We need 24 a year of a fixed cover that closes the narrow bay next to the front corner of a tall machine, once on each side. The bay is 392 mm wide, between the front wall's folded edge and a swinging door, and 2216 mm high, between a floor sill and the upper trays. The frame behind lies 50 mm in from the outer face. It offers two M6 screws, pushed outward from inside the machine, 194.5 mm from the front wall's edge: one 35 mm above the sill and the other 2149 mm above that. Nothing may show on the outside. The cover carries only its own weight and the odd knock from a trolley, indoors.

A flat sheet over two metres high would drum and dent, so this is a tray: 2.5 mm DC01 steel, 387 × 2189 mm, folded back 50 mm on all four sides. The folds stiffen it and set its face at the right distance from the frame. Top and bottom are folded once more into 35 mm lips that lie on the frame.

Each lip has one tapped M6 hole. At 2.5 mm it gives two and a half turns, enough for half of a 22 kg panel, and the outer face stays free of screws. The width leaves 1 mm at the fixed corner and 4 mm at the moving door.

Laser cutting and folding need no tool of their own. All bends share one 2.5 mm inside radius, and the side folds stop short of the corners so that the bends do not collide. Paint follows.

CAD program (OpenSCAD, mm):

```openscad
// Corner panel. The origin is on the outer face, in the middle of the lower edge:
// 15 above the sill and 194.5 from the front wall's edge. y runs inward, z up.
// PANEL_Z and SEAM_Z are heights above the floor, on which the sill stands 20 high;
// RIGHT_SEAM is measured from the machine's front face, 50 before the front wall's edge.

$fn = 96;

SKIN = 2.5;
DEPTH = 50;
LIP = 35;
FOLD = 2 * SKIN;  // outside radius of a bend
PANEL_Z = 35;
SEAM_Z = 2230;
SEAM = 12;
PANEL_H = SEAM_Z - SEAM / 2 - PANEL_Z;
JOINT = 2;  // half gap at a plain seam
LIP_SCREW = 20;
RIGHT_SEAM = 440;
WIDTH = RIGHT_SEAM - JOINT - DEPTH - 1;
eps = 0.01;

module rounded(size, radius) {
    hull()
        for (x = [radius, size[0] - radius], y = [radius, size[1] - radius])
            translate([x, y]) circle(radius);
}

// A closed loop of bent sheet.
module folded(size) {
    difference() {
        rounded(size, FOLD);
        translate([SKIN, SKIN])
            rounded([size[0] - 2 * SKIN, size[1] - 2 * SKIN], FOLD - SKIN);
    }
}

// Front, top and bottom, with the lips behind.
module lipped_section() {
    difference() {
        folded([DEPTH, PANEL_H]);
        translate([DEPTH - FOLD, LIP])
            square([FOLD + eps, PANEL_H - 2 * LIP]);
    }
}

// Front and sides, open at the back.
module side_section() {
    difference() {
        folded([WIDTH, DEPTH + 2 * FOLD]);
        translate([-eps, DEPTH])
            square([WIDTH + 2 * eps, 2 * FOLD + eps]);
    }
}

// A panel folded back on four sides, with lips at top and bottom.
module tray() {
    half = WIDTH / 2;
    difference() {
        union() {
            translate([FOLD - half, 0, 0])
                rotate([90, 0, 90])
                    linear_extrude(WIDTH - 2 * FOLD) lipped_section();
            translate([-half, 0, FOLD])
                linear_extrude(PANEL_H - 2 * FOLD) side_section();
        }
        for (z = [LIP_SCREW, PANEL_H - LIP_SCREW])
            translate([0, DEPTH - SKIN - eps, z])
                rotate([-90, 0, 0])
                    cylinder(d = 6, h = SKIN + 2 * eps);
    }
}

tray();
```
